- A stop inside an oil motor: keeps a short splined link from sliding backwards out of the rotor that drives it. The link has only 8 mm to go before it is out.
- Sits in a blind bore, 14.25 mm across and 10 mm deep, in a plate that does not turn. Datum: the bore's floor.
- The link's end face is 15 mm from the floor at its centre. It turns at up to 240 rpm and leans by 5.7°, so its edge swings towards the stop.
- Link and plate each have a 6 mm oil hole on the axis, which must stay joined.
- Only light, occasional contact, in oil.
- Must drop in by hand. 8,000 a year.

A loose bush is enough, since it only has to fill the space behind the link. I make it 14 mm long, which leaves 1 mm to the link's end at the centre.

The lean sets the limit on its width. At 7 mm radius the tilted face comes 7 x sin 5.7° = 0.7 mm closer, so a 14 mm bush still clears it by 0.3 mm. The same 14 mm drops freely into the 14.25 mm bore, and 10 of its 14 mm are held there. A 6 mm hole carries the oil straight on.

The link may rub on the end face when it drifts back, so the bush is hardened C45. It is drilled and parted off bright bar, and the bar's own surface serves as the outside. Both ends are alike, so it cannot be put in the wrong way round.

The model, in OpenSCAD:

```openscad
// Centre spacer.

$fn = 96;

DRIVE_BORE = 6;
CENTRE_D = 14;
CENTRE_L = 14;

eps = 0.01;

module make_ring(inner_d, outer_d, width) {
    difference() {
        cylinder(d = outer_d, h = width);
        translate([0, 0, -eps])
            cylinder(d = inner_d, h = width + 2 * eps);
    }
}

make_ring(DRIVE_BORE, CENTRE_D, CENTRE_L);
```
